Glue is kept from creeping up a 4 mm valve stem by a stack of O-rings, and this piece closes that stack from above. The body around it has an M8x0.75 thread 3.5 mm deep from its top end; the 6.65 mm packing bore lies below, and the uppermost O-ring needs its ceiling 5.4 mm below the top end. The stem slides 2 mm through the piece. A lock nut on the stem comes down to 7.6 mm above the body's end, and a spanner can enter only from the side. Pressure of 0.66 MPa pushes with about 15 N. The packing is renewed in service. 200 are wanted yearly.

With only 15 N to hold, three millimetres of engaged thread are plenty; access and free sliding decide the shape. It is turned from 9 mm hexagon brass bar, so the spanner faces need no milling, and brass runs well beside a stainless stem.

The head is 2 mm high and ends 3.5 mm above the body, which leaves 4.1 mm to the lock nut at its lowest. A 6.55 mm nose reaches down into the packing bore and forms the ceiling for the last O-ring. The head stays 1.5 mm off the body, so the head never seats first and the fitter can screw the nose down as far as the O-rings need.

The bore is 4.1 mm, 0.1 mm over the stem. A relief under the head lets the thread run out cleanly.

The model, in build123d:

```python
"""Valve gland, head up as fitted; the body's top end lies at z = -27."""

from collections import namedtuple
from math import cos, hypot, radians, sin
from build123d import *

FIT = 0.05  # play of a sliding or running fit, taken off the shaft
LEAD = 0.5  # lead-in chamfer
BREAK = 0.3  # lead-in on small pieces
Thread = namedtuple("Thread", "d pitch core clear")
M10 = Thread(10, 1.5, 8.5, 11)
M8F = Thread(8, 0.75, 7.25, 8.4)
Groove = namedtuple("Groove", "d z0 z1")


def circle_of(diameter, count, start=0):
    return [(diameter / 2 * cos(radians(start + 360 * k / count)), diameter / 2 * sin(radians(start + 360 * k / count))) for k in range(count)]


def contour(*corners, bore=False):
    """A turned outline from bottom to top as (diameter, z); a third number chamfers that corner."""
    face = 10 if bore else -10
    row = [(corners[0][0] + face, corners[0][1]), *corners, (corners[-1][0] + face, corners[-1][1])]
    points = []
    for before, (d, z, *size), after in zip(row, row[1:], row[2:]):
        for other in (before, after) if size else ():
            part = size[0] / hypot((other[0] - d) / 2, other[1] - z)
            points.append((d + (other[0] - d) * part, z + (other[1] - z) * part))
        points += [] if size else [(d, z)]
    return points


STEM_D = 4
SLIDING_GAP = 2.65
PACKING_D = STEM_D + SLIDING_GAP
PACKING_BOTTOM = -40.5
RING_T = 1
SEAL_ROOM = 1.7
PACKING_STEP = RING_T + SEAL_ROOM
FOLLOWER_END, FOLLOWER_HEAD, FOLLOWER_TOP, FOLLOWER_FLATS = PACKING_BOTTOM + 3 * PACKING_STEP, -25.5, -23.5, 9  # valve gland
FOLLOWER_OUT = contour((PACKING_D - 2 * FIT, FOLLOWER_END), (PACKING_D - 2 * FIT, -30), (M8F.d, -30, LEAD), (M8F.d, FOLLOWER_HEAD), (10.4, FOLLOWER_HEAD), (10.4, FOLLOWER_TOP, BREAK))
FOLLOWER_IN = contour((STEM_D + 0.1, FOLLOWER_END), (STEM_D + 0.1, FOLLOWER_TOP), bore=True)
FOLLOWER_RELIEF = Groove(6.8, FOLLOWER_HEAD - 1.5, FOLLOWER_HEAD)


def half_section(outside, inside=None):
    inside = inside or [(0, outside[0][1]), (0, outside[-1][1])]
    points = list(dict.fromkeys((d / 2, 0, z) for d, z in [*outside, *reversed(inside)]))
    return Face(Wire.make_polygon(points))


def groove_section(groove, to):
    return half_section([(groove.d, groove.z0), (groove.d, groove.z1)], [(to, groove.z0), (to, groove.z1)])


def hexagon(flats, z0, z1, mode=Mode.ADD):
    points = [(x, y, z0) for x, y in circle_of(flats / cos(radians(30)), 6)]
    add(Solid.extrude(Face(Wire.make_polygon(points)), (0, 0, z1 - z0)), mode=mode)


with BuildPart() as gland:
    revolve(half_section(FOLLOWER_OUT, FOLLOWER_IN), Axis.Z)
    revolve(groove_section(FOLLOWER_RELIEF, M10.d), Axis.Z, mode=Mode.SUBTRACT)
    hexagon(FOLLOWER_FLATS, FOLLOWER_END, FOLLOWER_TOP, Mode.INTERSECT)

result = gland.part
```
